This is the right half of the shell of a wearable mechanical hand's pod, worn dry; 30 are needed a year. Heights count from the joint with the cuff, x from the seam, y toward the back. The left half has M3 threads at y ±76, height 35, behind sockets 1.5 mm deep: a round one of 7.2 mm in front, a slot of 7.2 by 8.2 mm at the rear. The cuff's socket is 73.3 mm in radius and runs from height −0.2 down to −7.3; lugs in it, with their tops at height −7, carry the half and pass two M3 screws 67.5 mm from the axis, 76° and 152° round from the front. A housing lid of 100 by 56 by 4 mm must rest with its top at height 140, under a 104 by 60 mm plate; its body, 96 by 48 mm, takes M3 screws at y ±13.5, height 131. An inner frame bears at x 70, with a 12.3 mm socket at y 18, height 37, and an M3 thread at y −15, height 35. A 2 kg tool acts at height 198. The pod may be 185 mm across.

The half must place itself on its neighbours, yet come off for service. PETG printed upright suits 30 a year and such a closed form; the ceiling is a 38° cone, which does not droop in printing.

The egg is 164 mm across with a 6 mm wall, which the bore thins to 3.5 mm at the rim. It blends into a neck with 4 mm sides and 3.7 mm ends. Beside the lid the neck thins to 1.7 mm, which leaves a ledge at least 2 mm wide to carry it; the lid rests on 1.7 mm of it at the ends and 2 mm at the sides.

A 7 mm spigot surrounds each seam screw. The front one has 0.1 mm a side in its round socket and places the half. The rear one has 0.6 mm of room each way along its slot, since two prints never agree exactly over 152 mm. Its screw hole and head seat are slotted too, by 0.35 mm each way, or the screw would undo that freedom. With the 0.2 mm a side that it has in any case, the screw can shift 0.55 mm each way, and that is the joint's limit.

A 12 mm peg carries the inner frame, so the side screw only holds it on. A lip of 73 mm radius enters the cuff, with lugs inside it for the two threaded inserts.

CAD program (FreeCAD, mm):

```python
"""Dome right."""

import FreeCAD as App
import Part
from FreeCAD import Vector
from math import acos, radians, tan

X = Vector(1, 0, 0)
Z = Vector(0, 0, 1)
CUFF_R = 75
CUFF_WALL = 4
BORE_R = CUFF_R - CUFF_WALL
DOME_R, DOME_H, DOME_Z = 82, 86, 36  # half axes and centre of the egg
NECK_X, NECK_Y, NECK_TOP = 104, 60, 140
NECK_R, NECK_BLEND = 8, 7
DOME_WALL, NECK_WALL, NECK_END_WALL = 6, 4, 3.7
DOME_CEILING = (46, 98.5, 38)  # radius, height and slope of a cone that prints without drooping
LIP_R, LIP_L = 73, 7  # the dome's spigot in the cuff
POD_PLAY = 0.3  # spigot, seam and lid are screwed dry, so that the pod opens for new ropes and seals
CUFF_SCREW_R = 67.5
CUFF_SCREW_TURNS = (76, 152, 208, 284)
LUG_HALF = 4.3
SEAM_SCREW_Y, SEAM_MOUTH = 76, 22  # the two screws across the seam, and the seat of their heads
SIDE_SCREW_Y, DOME_SCREW_Z = -15, 35  # y of the two that hold the inner frame, and the height of these and of the seam screws
SEAM_LAND, SIDE_GRIP = 8, 7
SEAM_SPIGOT_D = 7
SEAM_SPIGOT_L = 1.5
SEAM_HOLE, SEAM_NOTCH, SEAM_NOTCH_L = 3.4, 6.2, 30  # room for an ISO 4762 M3 screw and its head
SEAM_SCREW_SLOT = 0.35
PEG_AT, PEG_D, PEG_PAD = (18, 37), 12, 20  # the inner frame hangs on a peg in each half
BLOCK_SCREW_Y, BLOCK_SCREW_Z = 13.5, 131
END_SCREWS = [(side * BLOCK_SCREW_Y, BLOCK_SCREW_Z) for side in (-1, 1)]  # two screws at each end of the neck draw the dome's halves onto the housing; those of the right half are countersunk
END_PAD_D = 9
LID_X, LID_Y, LID_T, LID_R = 100, 56, 4, 6
LID_Z = NECK_TOP - LID_T
TUB_X = 48
BAY_X = (28.1, 38, 44.5)
LEG_X = (60.5, 70)
HEAD_X = 62.5


def oblong(x0, x1, y0, y1, z0, z1, radius):
    """A box with rounded upright edges."""
    box = Part.makeBox(x1 - x0, y1 - y0, z1 - z0, Vector(x0, y0, z0))
    return box.makeFillet(radius, [e for e in box.Edges if e.BoundBox.ZLength > 0.01])


def along_x(points, x0, x1):
    """Extrudes a polygon in y, z."""
    corners = [Vector(x0, y, z) for y, z in points]
    return Part.Face(Part.makePolygon(corners + corners[:1])).extrude(Vector(x1 - x0, 0, 0))


def boss(start, d, length):
    return Part.makeCylinder(d / 2, length, Vector(*start), X)


def lathed(points):
    """Revolves a half section (radius, z) about z."""
    corners = [Vector(0, r, z) for r, z in points]
    return Part.Face(Part.makePolygon(corners + corners[:1])).revolve(Vector(0, 0, 0), Z, 360)


def egg(inset):
    r, h = DOME_R - inset, DOME_H - inset
    top, foot = Vector(0, 0, DOME_Z + h), Vector(0, 0, 0)
    ellipse = Part.Ellipse(top, Vector(0, r, DOME_Z), Vector(0, 0, DOME_Z))
    arc = Part.ArcOfEllipse(ellipse, 0, acos(-DOME_Z / h)).toShape()
    rim = arc.valueAt(arc.LastParameter)
    wire = Part.Wire([arc, Part.makeLine(rim, foot), Part.makeLine(foot, top)])
    return Part.Face(wire).revolve(foot, Z, 360)


def seam_slot(y0, y1, width, x0, x1):
    """A slot along x, with its end arcs centred on y0 and y1."""
    r, z = width / 2, DOME_SCREW_Z
    a, b = Vector(x0, y0, z + r), Vector(x0, y0, z - r)
    c, d = Vector(x0, y1, z - r), Vector(x0, y1, z + r)
    wire = Part.Wire([
        Part.Arc(a, Vector(x0, y0 - r, z), b).toShape(),
        Part.makeLine(b, c),
        Part.Arc(c, Vector(x0, y1 + r, z), d).toShape(),
        Part.makeLine(d, a),
    ])
    return Part.Face(wire).extrude(Vector(x1 - x0, 0, 0))


# the room inside the dome
r, z, slope = DOME_CEILING
x, y = NECK_X / 2 - NECK_END_WALL, NECK_Y / 2 - NECK_WALL
lid_x, lid_y = LID_X / 2 + POD_PLAY, LID_Y / 2 + POD_PLAY
ceiling = Part.makeCone(r, r / 2, r / 2 * tan(radians(slope)), Vector(0, 0, z))
bore = Part.makeCylinder(BORE_R, DOME_Z)
room = egg(DOME_WALL).multiFuse([
    ceiling.rotated(Vector(0, 0, 0), Z, 90),
    bore.rotated(Vector(0, 0, 0), Z, 90),
    oblong(-x, x, -y, y, DOME_Z, LID_Z, 4),
    oblong(-lid_x, lid_x, -lid_y, lid_y, LID_Z, NECK_TOP, LID_R + POD_PLAY),
    along_x([(0, z - 4), (y + 5.5, z - 4), (y, z + 14), (0, z + 14)], BAY_X[0], BAY_X[1]),  # room for a push rod
]).removeSplitter()

for at in END_SCREWS:
    room = room.cut(boss((TUB_X, *at), END_PAD_D, NECK_END_WALL))
land = SEAM_SCREW_Y - SEAM_LAND
for side in (-1, 1):
    points = [(side * v, DOME_SCREW_Z + w) for v, w in ((land, -5), (DOME_R, -20), (DOME_R, 20), (land, 5))]
    room = room.cut(along_x(points, -14, 36))
room = room.cut(boss((LEG_X[1], SIDE_SCREW_Y, DOME_SCREW_Z), 11, 20))
room = room.cut(boss((LEG_X[1] + 0.2, *PEG_AT), PEG_PAD, 20))
room = room.cut(boss((HEAD_X + 1, *PEG_AT), PEG_D, 20))

# the dome with its neck
neck = oblong(-NECK_X / 2, NECK_X / 2, -NECK_Y / 2, NECK_Y / 2, DOME_Z, NECK_TOP, NECK_R)
part = egg(0).fuse(neck).removeSplitter()
blend = [e for e in part.Edges if e.BoundBox.ZMin > DOME_H and e.BoundBox.ZMax < NECK_TOP - 1]
part = part.makeFillet(NECK_BLEND, blend)
part = part.cut(room)

# the spigot and its lugs
part = part.fuse(lathed([(BORE_R, 0), (BORE_R, -LIP_L), (LIP_R - 0.8, -LIP_L), (LIP_R, 1.2 - LIP_L), (LIP_R, 0)])).removeSplitter()
lug = oblong(-LUG_HALF, LUG_HALF, -BORE_R - 1, LUG_HALF - CUFF_SCREW_R, -LIP_L, 2, 0.8)
cuff_screw = Part.makeCylinder(2, 7, Vector(0, -CUFF_SCREW_R, -LIP_L))
for a in CUFF_SCREW_TURNS:
    part = part.fuse(lug.rotated(Vector(0, 0, 0), Z, a)).removeSplitter()
for a in CUFF_SCREW_TURNS:
    part = part.cut(cuff_screw.rotated(Vector(0, 0, 0), Z, a))

# side and end screws
part = part.cut(boss((LEG_X[1], SIDE_SCREW_Y, DOME_SCREW_Z), 3.4, SIDE_GRIP))
part = part.cut(boss((LEG_X[1] + SIDE_GRIP, SIDE_SCREW_Y, DOME_SCREW_Z), 6.2, 15))
for at in END_SCREWS:
    part = part.cut(boss((TUB_X, *at), 3.4, NECK_X / 2 - TUB_X))
    part = part.cut(Part.makeCone(1.7, 3.4, 1.7, Vector(NECK_X / 2 - 1.7, *at), X))

# the right half, with the screws across the seam
part = part.common(Part.makeBox(100, 200, 200, Vector(0, -100, -30)))
for side in (-1, 1):
    part = part.fuse(boss((-SEAM_SPIGOT_L, side * SEAM_SCREW_Y, DOME_SCREW_Z), SEAM_SPIGOT_D, SEAM_SPIGOT_L))
part = part.removeSplitter()

rear = SEAM_SCREW_Y - SEAM_SCREW_SLOT
seat_end = SEAM_MOUTH + SEAM_NOTCH_L
part = part.cut(seam_slot(-DOME_R, -SEAM_SCREW_Y, SEAM_NOTCH, SEAM_MOUTH, seat_end))
part = part.cut(seam_slot(rear, DOME_R, SEAM_NOTCH, SEAM_MOUTH, seat_end))
part = part.cut(boss((-SEAM_SPIGOT_L, -SEAM_SCREW_Y, DOME_SCREW_Z), SEAM_HOLE, SEAM_MOUTH + SEAM_SPIGOT_L))
part = part.cut(seam_slot(rear, SEAM_SCREW_Y + SEAM_SCREW_SLOT, SEAM_HOLE, -SEAM_SPIGOT_L, SEAM_MOUTH))

result = part.removeSplitter()
Part.show(result)
```
